Where the arms of a lifting scissor cross, one pin joins all four and lets the outer pair swing on it.

Distances are from the scissor's middle plane, alike on both sides.
- Inner arms: 33 to 43 mm, with plain reamed 15 mm eyes.
- Outer arms: 45 to 55 mm, in PTFE-lined bushes of 15 mm bore that fill 44 to 56 mm.
- Two set collars sit between the inner arms, against them, and keep the pin from wandering.
- Fixed walls stand at 57 mm.
- Load: 9.4 kN on each side, passing from inner to outer arm, in slow swings.
- No regular greasing.
- 1,200 a year.

Bending settles the material. On each side the 9.4 kN passes from one arm to the next, 12 mm apart from centre to centre, which puts 113 N m into the pin. In a 15 mm round that is about 340 MPa. S355 would have almost nothing left. Tempered 42CrMo4 yields at 750 MPa or more.

The lined bushes run dry, so they need a hard, smooth partner. The pin is turned at its ends, induction hardened and ground to 14.97 mm, a running fit in the 15 mm bores.

It is 110 mm long. It ends level with the outer arms' outsides, 2 mm short of each fixed wall, and carries the full width of the arms. The collars hold it, so it needs no grooves or heads, which would weaken it or take up room. Half-millimetre chamfers at both ends lead it through the bushes.

The part in FreeCAD (millimetres):

```python
"""Centre pin. z runs along it from one end; the scissor's middle plane lies at z = 55."""

import FreeCAD as App
import Part
from FreeCAD import Vector

PLAY = 0.03  # off the shaft in a running fit
LEAD_IN = 0.5
ARM_T = 10
OUTER_U = 45
PIN_D = 15

piece = Part.makeCylinder((PIN_D - PLAY) / 2, 2 * (OUTER_U + ARM_T), Vector(0, 0, 0), Vector(0, 0, 1))

# lead-ins at both ends
rims = [e for e in piece.Edges if isinstance(e.Curve, Part.Circle)]
piece = piece.makeChamfer(LEAD_IN, rims)

result = piece
Part.show(result)
```
